Behind the rubber mat of a vacuum pad for stone slabs lies a stiff plate. It spaces the mat from the pad's main plate and keeps the seal in place.

- Positions count from the pad's middle: x across, y along.
- Main plate: flat, 300 x 500 mm.
- Seal: a soft sponge ring with an opening of 270 x 470 mm. Outside air pushes it inward.
- The stone must come to rest 8 mm from the main plate, on a mat 3 mm thick.
- Four screw heads, 14 mm in diameter and 5.4 mm high, stand on the main plate at x = ±35, y = ±82 mm.
- Suction port at y = -125 mm; x is -96 mm on half of the pads and +96 mm on the others.
- The main plate has six 6.6 mm holes, for the M6 screws that hold this plate, at x = ±96, y = 0 and ±196 mm.
- The mat has 18 mm holes over the four screw heads, and 14 mm holes over the six M6 screws and at x = ±96, y = -125 mm.
- At -75 kPa the stone is pressed on with 9.5 kN.
- The lifter has four pads and may weigh 130 kg in all.
- Water and slurry are sucked through.
- 600 a year, preferably all alike.

The spacing fixes the thickness: 8 mm less the 3 mm mat leaves 5. That also suits the six countersunk M6 screws that hold the plate. Their sinks are about 3.5 mm deep, so the heads stay below the mat's side and cannot touch the stone; a 3 mm plate would be cut right through.

The outline is 266 x 466 mm with 15 mm corners. It stands 2 mm inside the seal all round, so the sponge can be pushed in no further than that.

The load hardly matters, as 9.5 kN spreads over the whole face and the main plate backs it. I chose 6061-T6 aluminium for its weight: four steel plates would add about 12.6 kg. It also does not rust.

Four 18 mm holes clear the screw heads. There are two 14 mm suction holes, at x = ±96 mm, although each pad has one port. The main plate closes the spare one, and a single part serves all pads. The outline is laser-cut, and the sinks are cut from the mat's side.

The model, in CadQuery:

```python
"""Face plate. Carries the mat, and backs the seal against the air's push"""

import cadquery as cq

PAD_R = 15
FACE_W, FACE_L, FACE_T, FACE_SINK, HEAD_ROOM = 266, 466, 5, 13.5, 18
PORT_X, PORT_Y, SUCTION_D = 96, -125, 14
DOME_SPOTS = [(x, y) for x in (-PORT_X, PORT_X) for y in (-196, 0, 196)]
STUD_SPOTS = [(x, y) for x in (-35, 35) for y in (-82, 82)]
CLEAR = {3: 3.2, 4: 4.5, 5: 5.5, 6: 6.6, 8: 9, 10: 11, 16: 16.25}
SIDES = (-1, 1)

result = (
    cq.Workplane("XY")
    .box(FACE_W, FACE_L, FACE_T, centered=(True, True, False))
    .edges("|Z")
    .fillet(PAD_R)
    .faces(">Z")
    .workplane(origin=(0, 0, FACE_T))
    .pushPoints(STUD_SPOTS)
    .hole(HEAD_ROOM)
    .faces(">Z")
    .workplane(origin=(0, 0, FACE_T))
    .pushPoints([(side * PORT_X, PORT_Y) for side in SIDES])
    .hole(SUCTION_D)
    .faces("<Z")
    .workplane(origin=(0, 0, 0))
    .pushPoints(DOME_SPOTS)
    .cskHole(CLEAR[6], FACE_SINK, 90)  # ISO 10642 M6
)
```
